Needed: the piece that turns a switch's drive shaft when a link pulls on it. 1,000 a year.

Datum: the shaft's axis.

1. The shaft is 12 mm round steel and can be welded. The piece must not slip on it.
2. The link's pin is centred 38 mm from the axis. It is a shoulder rivet with a 6 mm shank, to be staked into this piece; its grip is 3 mm.
3. The shaft turns 150 degrees. A side wall stands 71 mm from the axis.
4. With an operator hauling on the handle, the link can pull up to 1.2 kN, and the torque on the shaft reaches 35 N m.
5. It works indoors, dry, without lubrication.
6. On one side of the piece a spacer of 13 mm bore sits round the shaft, with 0.2 mm of end play. On the other side the link runs 0.2 mm off the face, and with the switch off its edge comes within 7.5 mm of the shaft's axis.

The rivet's grip sets the thickness at 3 mm, so strength has to come from width. I take S355 and make a round-ended lever 26 mm wide, laser-cut, and zinc plated only after it is welded to the shaft.

The weakest section runs through the shaft's hole, where 13.9 mm of the width is left. At 35 N m the stress there is about 115 MPa, a third of yield, before counting any help from the weld.

The shaft's hole is 12.1 mm: close enough to centre the lever, loose enough to slide on. A weld carries the torque, which saves a key or a flat on the shaft. It can't go on the spacer's side, where there is only 0.5 mm of room round the shaft. On the link's side a 3 mm fillet reaches 9 mm from the axis and would meet the link, so it runs three quarters of the way round and leaves out the quarter nearest the link with the switch off. That is 28 mm of weld with a throat of 2.1 mm. At the shaft's surface 35 N m is 5.8 kN, so the weld sees about 100 MPa, where a fillet in S355 may carry about 240. The pin's hole is 6.1 mm, and staking fills it. The round end leaves 10 mm of metal round that hole and sweeps a radius of 51 mm, well inside the wall at 71. Both faces are alike, so it can't be fitted wrong side up.

The model, in FreeCAD:

```python
"""Shaft lever."""

import FreeCAD as App
import Part
from FreeCAD import Vector

PLATE = 3
LEVER_R = 38
SHAFT_D = 12
SHANK_D = 6
SHANK_HOLE = SHANK_D + 0.1

r = 26 / 2
outline = Part.Wire([
    Part.LineSegment(Vector(0, -r, 0), Vector(LEVER_R, -r, 0)).toShape(),
    Part.Arc(Vector(LEVER_R, -r, 0), Vector(LEVER_R + r, 0, 0), Vector(LEVER_R, r, 0)).toShape(),
    Part.LineSegment(Vector(LEVER_R, r, 0), Vector(0, r, 0)).toShape(),
    Part.Arc(Vector(0, r, 0), Vector(-r, 0, 0), Vector(0, -r, 0)).toShape(),
])
lever = Part.Face(outline).extrude(Vector(0, 0, PLATE))

shaft_hole = Part.makeCylinder((SHAFT_D + 0.1) / 2, PLATE)
shank_hole = Part.makeCylinder(SHANK_HOLE / 2, PLATE, Vector(LEVER_R, 0, 0))

result = lever.cut(shaft_hole).cut(shank_hole)
Part.show(result)
```
